This part carries a track sprocket on a gearmotor shaft. The sprocket is two toothed discs, each 2 mm thick, tied together by three posts.

Measure along the shaft from the end of the gearbox boss, in mm. The shaft is 6 in diameter and ends at 15; its last 12 have a flat, 5.5 over. The inner disc lies from 7 to 9 and must be driven by this part, through a hole of whatever shape you choose. The outer disc's near face is at 29; an M5 × 10 screw through its middle pulls it against this part. The posts leave a free radius of 10.3 around the axis.

Peak torque is 0.8 N m, in both directions, with a track pull of 30 N at 19. The sprocket must come off with hand tools and allow a small adjustment along the shaft. Indoor use; 4,000 a year.

Hexagon bar already has a driving shape, so the inner disc needs only a matching hole and nothing has to be milled. I use C360 brass, 15 mm across flats, which cuts and taps freely. Its corners reach a radius of 8.7 mm, inside the posts. In a hole 15.3 mm across flats each corner presses square to a flat, with a lever of √(8.66² − 7.65²) = 4.1 mm. If the six corners share the peak torque, each takes about 0.8 / (6 × 0.0041) = 33 N.

The bar is sawn, cross drilled, then turned at its ends. It is 28 mm long and runs from 1 to 29 mm. A 6 mm bore goes 15 mm deep, and the remaining 13 mm is threaded M5 for the outer disc's screw. That leaves 1 mm at the boss and 1 mm beyond the shaft's tip, so the sprocket can be shifted either way into line.

An M4 set screw, 11 mm from the hub's gearbox end, lands on the flat between the two discs, where a key reaches it. The wall there is 4.5 mm thick, so a 5 mm screw ends flush.

The model, in OpenSCAD:

```openscad
// Hub. Its gearbox end is on z = 0, 1 mm from the boss; z points away from the gearbox.

$fn = 96;

SHAFT_D = 6;
HUB_AF = 15;
HUB_L = 28;
HUB_EDGE = 0.5;
HUB_BORE_L = 15;
SET_SCREW_AT = 11;
HUB_THREAD = 5;
SET_THREAD = 4;

face = HUB_AF / 2 - HUB_EDGE;
bore = SHAFT_D / 2;
thread = HUB_THREAD / 2;

module hub() {
    difference() {
        intersection() {
            rotate_extrude()
                polygon([
                    [bore + HUB_EDGE, 0], [face, 0], [face + HUB_L / 2, HUB_L / 2], [face, HUB_L],
                    [thread, HUB_L], [thread, HUB_BORE_L], [bore, HUB_BORE_L], [bore, HUB_EDGE]
                ]);
            cylinder(h = HUB_L, r = HUB_AF / 2 / cos(30), $fn = 6);
        }
        translate([0, 0, SET_SCREW_AT])
            rotate([90, 0, 0])
                cylinder(h = HUB_AF, d = SET_THREAD);
    }
}

hub();
```
